- Front half of a classroom robot's chest shell. It hides the frame and carries the sound openings, microphones and a camera.
- Datum: midpoint between the shoulder joints; x sideways, f forward, h up.
- Frame plate at f 47, with M3 threads at x ±31, h +11.
- The back half meets it at f −6 and is tied to it at x ±88, h −112.
- Loudspeaker: 42 mm mouth at f 49, h −21. Camera: 14 mm barrel at h −16.
- Microphone bar, 112 × 9: face at f 53, h +23; four microphones 35 apart; screws at x ±35.
- Shoulder drives, 56 across, pass out along the shoulder axis. The arm's cover, 63 across, turns round each drive and reaches in to x ±88.
- Lifting eyes, 20 across, at x ±76, f −6; they may stop at any angle.
- The neck's soft boot, 103 × 97 at its foot, stands at f −12, h +34 and rises through the top.
- The belly cover reaches x ±91 and f 65 and ends at h −137; its top edge must not show.
- Pupils may push with 50 N. Indoors.
- 50 a year.

The cover has to join a speaker, a camera, microphones and two mating shells in one visible skin. At 50 a year I sinter it from PA12 and paint it: posts and a sound duct can grow inside without a mould.

The wall is 3.5 mm. Two 9.5 mm posts stand on the frame plate, with 2 mm left under each screw head. Two more posts at the seam have 2.3 mm pilots for tapping screws from the back half.

A horn with 2 mm walls widens from 45 to 53 mm between speaker and front, where curved slots 2.2 wide let the sound out round the camera's 14.1 mm seat. Four 3 mm holes face the microphones.

Each shoulder opening is 66 mm: 5 mm clear of the drive, but only 1.5 mm clear of the arm's turning cover all round. The eye openings are round, 22 mm, so the eyes may point anywhere. The lower edge arches up in the middle but still overlaps the belly cover by 5 mm.

CAD program (CadQuery, mm):

```python
"""Chest cover front, drawn in its place on the robot: x as in the brief, y = -f (backward), z = h + 1087 (up from the floor)."""

import math
import cadquery as cq

SHOULDER_Z = 1087
NECK_Y = 12
NECK_Z = 1122
CLEAR = {2: 2.4, 3: 3.4, 4: 4.5, 5: 5.5}
PILOT = {2.2: 1.7, 2.9: 2.3}  # holes for tapping screws
TORSO_Y = 41
TORSO_T = 6
CHEST_POSTS, CHEST_TIES = [(-31, 1098), (31, 1098)], [(-88, 975), (88, 975)]
SPEAKER_Z = 1066
LENS_Z, LENS_Y, LENS_D = 1071, -80, 14
POST_D = 9.5
POST_FLOOR = 2
TORSO_WALL = 3.5
CHEST = [(900, 99, -71, 68, 4), (938, 102, -78, 72, 4), (982, 108, -87, 77, 4), (1002, 110, -92, 78, 4), (1012, 110, -92, 78, 4), (1062, 104, -82, 78, 4), (1102, 97, -68, 75, 4), (1120, 90, -57, 71, 4), (1129, 81, -47, 66, 4), (1133, 68, -36, 58, 4)]
CHEST_END_Z, ARCH_X, ARCH_Z, CHEST_SPLIT = 908, 63, 945, 6
COLLAR, COLLAR_HOLES, COLLAR_Z = [(36, 1086.5, -20), (64, 1106.5, 3), (46, 1130, 2)], (-52.5, -17.5, 17.5, 52.5), 1110
COLLAR_SEAM_W, COLLAR_SEAM_X, COLLAR_SEAM_TOP = 1.5, 36, 1122  # a seam runs round each wing of the collar
NECK_OPENING, NECK_RIM = (52.5, 50), [(1126, NECK_Y - 3, 62.5, 58), (1133, NECK_Y - 0.5, 56, 53), (1136, NECK_Y, 54, 51.5)]  # the rim's rows: z, centre y and half axes
MIC_BAR, MIC_Y, MIC_SCREWS = (112, 9), -53, (-35, 35)  # a microphone behind each hole of the collar
HOIST_X = 76
HOIST_HOLE = 22
SOUND_SLOTS = [(24, -62, 124), (24, 118, 124), (17, 15, 50), (17, 115, 50), (17, 235, 70)]  # radius, start and sweep
SOUND_SLOT_W = 2.2
FAR = 2000


def both_sides(half):
    """The corners of a symmetric outline, from those at positive u, listed upward."""
    return [*half, *[(-c[0], *c[1:]) for c in half[::-1]]]


def prism(low, high, corners):
    """A taut band that runs anticlockwise round circles (x, z, radius), extruded along y; a negative radius is an inside corner."""
    runs = []
    for (ax, az, ra), (bx, bz, rb) in zip(corners, corners[1:] + corners[:1]):
        angle = math.atan2(bz - az, bx - ax) - math.acos((ra - rb) / math.hypot(bx - ax, bz - az))
        u, v = math.cos(angle), math.sin(angle)
        runs.append(((ax + u * ra, az + v * ra), (bx + u * rb, bz + v * rb), angle))
    band = cq.Workplane("XZ", origin=(0, high, 0)).moveTo(*runs[-1][1])
    for (x, z, r), before, after in zip(corners, runs[-1:] + runs, runs):
        way = math.copysign(1, r)
        middle = before[2] + way * (way * (after[2] - before[2]) % math.tau) / 2
        band = band.threePointArc((x + math.cos(middle) * r, z + math.sin(middle) * r), after[0]).lineTo(*after[1])
    return band.close().extrude(high - low)


def cuboid(xs, ys, zs):
    """A box between pairs of coordinates; one number stands for plus and minus."""
    (x0, x1), (y0, y1), (z0, z1) = (sorted(v) if isinstance(v, tuple) else (-v, v) for v in (xs, ys, zs))
    return cq.Workplane("XY").box(x1 - x0, y1 - y0, z1 - z0, centered=False).translate((x0, y0, z0))


def cylinders(points, d, low, high):
    """Cylinders along y at points (x, z)."""
    return cq.Workplane("XZ", origin=(0, high, 0)).pushPoints(points).circle(d / 2).extrude(high - low)


def eased(keys, rows, at):
    """The row at a key, on curves that pass through the rows and never overshoot them."""
    k = min(max(sum(key <= at for key in keys) - 1, 0), len(keys) - 2)
    h = keys[k + 1] - keys[k]
    t = min(max((at - keys[k]) / h, 0), 1)

    def slope(j, i):
        p, q = ((rows[n + 1][i] - rows[n][i]) / (keys[n + 1] - keys[n]) for n in (max(j - 1, 0), min(j, len(keys) - 2)))
        return 2 * p * q / (p + q) if p * q > 0 else 0

    return [(1 + 2 * t) * (1 - t) ** 2 * a + t * (1 - t) ** 2 * h * slope(k, i) + t * t * (3 - 2 * t) * b + t * t * (t - 1) * h * slope(k + 1, i) for i, (a, b) in enumerate(zip(rows[k], rows[k + 1]))]


def sections(rows, inset, step):
    """Evenly spaced rows (z, x0, x1, y0, y1, fullness), set in from the surface by inset."""
    rows = [(z, -x, x, y0, y1, n) for z, x, y0, y1, n in rows]
    run = [0]
    for a, b in zip(rows, rows[1:]):
        run.append(run[-1] + math.hypot(b[0] - a[0], max(abs(b[i] - a[i]) for i in range(1, 5))))
    count, out = max(round(run[-1] / step), 10), []
    for k in range(count + 1):
        a, row, b = (eased(run, rows, run[-1] * k / count + d) for d in (-4, 0, 4))
        flare = [(-1) ** i * (b[i] - a[i]) / (b[0] - a[0]) for i in range(1, 5)]
        rise = inset * math.sin(math.atan(sum(flare) / 4))
        out.append((row[0] + rise, *(row[i] + (-1) ** i * (s * rise - inset * math.hypot(1, s)) for i, s in enumerate(flare, 1)), row[5]))
    low, high = rows[0][0] + inset, rows[-1][0] - inset
    inner = [r for r in out[1:-1] if low + 0.5 < r[0] < high - 0.5]
    return [(low, *out[out.index(inner[0]) - 1][1:]), *inner, (high, *out[out.index(inner[-1]) + 1][1:])]


def sculpt(rows, inset=0.0, step=7, points=24):
    """A smooth solid along z through the rows."""
    wires = []
    for z, x0, x1, y0, y1, n in sections(rows, inset, step):
        ring = []
        for k in range(points):
            t = math.tau * k / points
            u, v = -math.sin(t), math.cos(t)
            r = (abs(u) ** n + abs(v) ** n) ** (-1 / n)
            ring.append(cq.Vector((x0 + x1 + (x1 - x0) * r * u) / 2, (y0 + y1 + (y1 - y0) * r * v) / 2, z))
        edge = cq.Edge.makeSpline(ring, periodic=True, parameters=[float(k) for k in range(points + 1)])
        wires.append(cq.Wire.assembleEdges([edge]))
    return cq.Workplane(obj=cq.Solid.makeLoft(wires))


def sound_slots():
    def polar(r, angle, along=0.0):
        c, s = math.cos(angle), math.sin(angle)
        return r * c - along * s, LENS_Z + r * s + along * c

    w = SOUND_SLOT_W / 2
    slots = cq.Workplane("XZ", origin=(0, -60, 0))
    for r, start, sweep in SOUND_SLOTS:
        a, m, b = (math.radians(start + sweep * t) for t in (0, 0.5, 1))
        slots = (
            slots.moveTo(*polar(r + w, a))
            .threePointArc(polar(r + w, m), polar(r + w, b))
            .threePointArc(polar(r, b, w), polar(r - w, b))
            .threePointArc(polar(r - w, m), polar(r - w, a))
            .threePointArc(polar(r, a, -w), polar(r + w, a))
            .close()
        )
    return slots.extrude(40)


def sound_duct():
    """A horn from the loudspeaker's rim to the slots, with a hole for the camera's lead"""
    face = -TORSO_Y - TORSO_T - 2.3
    stations = [(face, SPEAKER_Z, 22.5), (face - 4, SPEAKER_Z, 22.5), (face - 16, LENS_Z, 26.5), (-100, LENS_Z, 26.5)]
    outer, inner = (
        cq.Workplane(obj=cq.Solid.makeLoft([cq.Workplane("XZ", origin=(0, y, z)).circle(r + wall).val() for y, z, r in stations], True))
        for wall in (2, 0)
    )
    lead = cq.Workplane("YZ", origin=(0, -58, SPEAKER_Z)).circle(2.5).extrude(-40)
    return outer.cut(inner).cut(lead)


lens, top = [(0, LENS_Z)], CHEST[-1][0]
arch = (ARCH_X**2 + (ARCH_Z - CHEST_END_Z) ** 2) / (2 * (ARCH_Z - CHEST_END_Z))
seat = -TORSO_Y - TORSO_T

# outer body with the collar, its seam and the neck rim
seam = (
    prism(-100, -20, both_sides([(x, z, r + COLLAR_SEAM_W) for x, z, r in COLLAR]))
    .cut(cuboid(COLLAR_SEAM_X, FAR, FAR))
    .cut(cuboid(FAR, FAR, (COLLAR_SEAM_TOP, FAR)))
    .cut(sculpt(CHEST, 1))
)
collar = sculpt(CHEST, -2.5).intersect(prism(-100, -20, both_sides(COLLAR))).cut(cuboid(27, FAR, (1115, 1128)))
rim = cq.Workplane(obj=cq.Solid.makeLoft([cq.Workplane("XY", origin=(0, y, z)).ellipse(a, b).val() for z, y, a, b in NECK_RIM]))
part = sculpt(CHEST).cut(seam).union(collar).union(rim)

# the room inside, leaving screw posts that stand on the frame, and ties from half to half
mic_pad = cuboid(MIC_BAR[0] / 2, (-80, MIC_Y), (COLLAR_Z - 4, COLLAR_Z + 4))
room = (
    sculpt(CHEST, TORSO_WALL)
    .cut(cylinders(lens, LENS_D + 5, LENS_Y - 10, LENS_Y + 12))
    .cut(mic_pad)
    .cut(sound_duct())
    .cut(cylinders(CHEST_POSTS, POST_D, seat - 150, seat))
    .cut(cylinders(CHEST_TIES, POST_D, CHEST_SPLIT - 150, CHEST_SPLIT + 150))
)
part = (
    part.cut(room)
    .cut(cylinders(CHEST_POSTS, CLEAR[3], seat - 3, seat))
    .cut(cylinders(CHEST_POSTS, 6.4, seat - 150, seat - POST_FLOOR))
    .cut(cylinders(CHEST_TIES, PILOT[2.9], CHEST_SPLIT - 10, CHEST_SPLIT))
    .cut(cylinders([(x, COLLAR_Z) for x in MIC_SCREWS], PILOT[2.2], MIC_Y - 5.5, MIC_Y))
)

# openings for the waist, shoulders, neck and hoist
part = part.cut(cuboid(FAR, FAR, (0, CHEST_END_Z))).cut(cylinders([(0, ARCH_Z - arch)], 2 * arch, -120, 0))
for s in (-1, 1):
    part = part.cut(cq.Workplane("YZ", origin=(s * 70, 0, SHOULDER_Z)).circle(33).extrude(s * 60))
part = part.cut(cq.Workplane("XY", origin=(0, NECK_Y, top - 11)).ellipse(*NECK_OPENING).extrude(20))
part = part.cut(
    cq.Workplane("XY", origin=(0, CHEST_SPLIT, NECK_Z - 1))
    .pushPoints([(-HOIST_X, 0), (HOIST_X, 0)])
    .circle(HOIST_HOLE / 2)
    .extrude(20)
)

# camera, loudspeaker and microphones
part = (
    part.cut(cylinders(lens, LENS_D + 0.1, LENS_Y - 10, LENS_Y + 10))
    .cut(cylinders(lens, 8, LENS_Y, LENS_Y + 13))
    .cut(sound_slots())
    .cut(cylinders([(x, COLLAR_Z) for x in COLLAR_HOLES], 3, -90, -50))
)

result = part.intersect(cuboid(FAR, (-FAR, CHEST_SPLIT), FAR))
```
